- Keeps stones thrown up by the tread off a 6 mm cable, where it runs under a steering arm and into the leg.
- Datum: the steering axis and the arm's flat underside. The leg's outboard face is 40 mm inboard of the axis and square to the underside.
- The cable way is 17 mm wide and open downward, from 8.5 mm outboard of the axis to the leg. It goes on through a 17 mm wide window in the leg that reaches 13 mm below the underside.
- M3 threads: one in the underside, 16 mm outboard of the axis; one in the leg's face, 20 mm below the underside. Both are on the centre line.
- Four screws in 11 mm counterbores, on a 44 mm circle at 45°, must stay reachable.
- The tyre turns 9 mm below the underside and 7 mm from the leg's face.
- Wet, gritty; 400 a year.

One strip with one bend covers both openings, because they meet in the corner between arm and leg. I cut it by laser from 1.5 mm 5052, which bends at a 1.5 mm inside radius without cracking, and powder-coat it.

The width is 20 mm. That overlaps the 17 mm way by 1.5 mm on each side and just clears the counterbores, whose edges come to 10.06 mm from the centre line.

The flat leg is 60.5 mm long and the bent one 24.5 mm. Each ends 6 mm past the centre of its 3.4 mm screw hole, so the second screw sits below the window in solid metal.

Thin sheet matters here because the tyre is close. Under the arm 7.5 mm stays free, and beside the leg 5.5 mm. Low button heads take 1.65 mm of each.

The part in CadQuery (millimetres):

```python
"""Arm cover."""

import cadquery as cq

CLEAR = {3: 3.4, 4: 4.5, 5: 5.5, 6: 6.6, 8: 9}
LEG_OUT = 40
ARM_LOW = 309
ARM_COVER_SCREW = -16
ARM_COVER_Z = 289
SKIN = 1.5


def make_arm_cover():
    """Shuts the cable way against what the tread throws up.
    The origin is on the steering axis at floor level, 309 below the arm's underside; +y points inboard, +z up."""
    y, z, tail, hem = LEG_OUT - SKIN, ARM_LOW - SKIN, ARM_COVER_SCREW - 6, ARM_COVER_Z - 6
    part = (
        cq.Workplane("YZ")
        .polyline([(tail, z), (y, z), (y, hem), (LEG_OUT, hem), (LEG_OUT, ARM_LOW), (tail, ARM_LOW)])
        .close()
        .extrude(10, both=True)
        .edges(cq.selectors.NearestToPointSelector((0, y, z)))
        .fillet(SKIN)
        .edges(cq.selectors.NearestToPointSelector((0, LEG_OUT, ARM_LOW)))
        .fillet(2 * SKIN)
    )
    arm_hole = cq.Workplane("XY", origin=(0, ARM_COVER_SCREW, z)).circle(CLEAR[3] / 2).extrude(SKIN)
    flange_hole = cq.Workplane("XZ", origin=(0, y, ARM_COVER_Z)).circle(CLEAR[3] / 2).extrude(-SKIN)
    return part.cut(arm_hole).cut(flange_hole)


result = make_arm_cover()
```
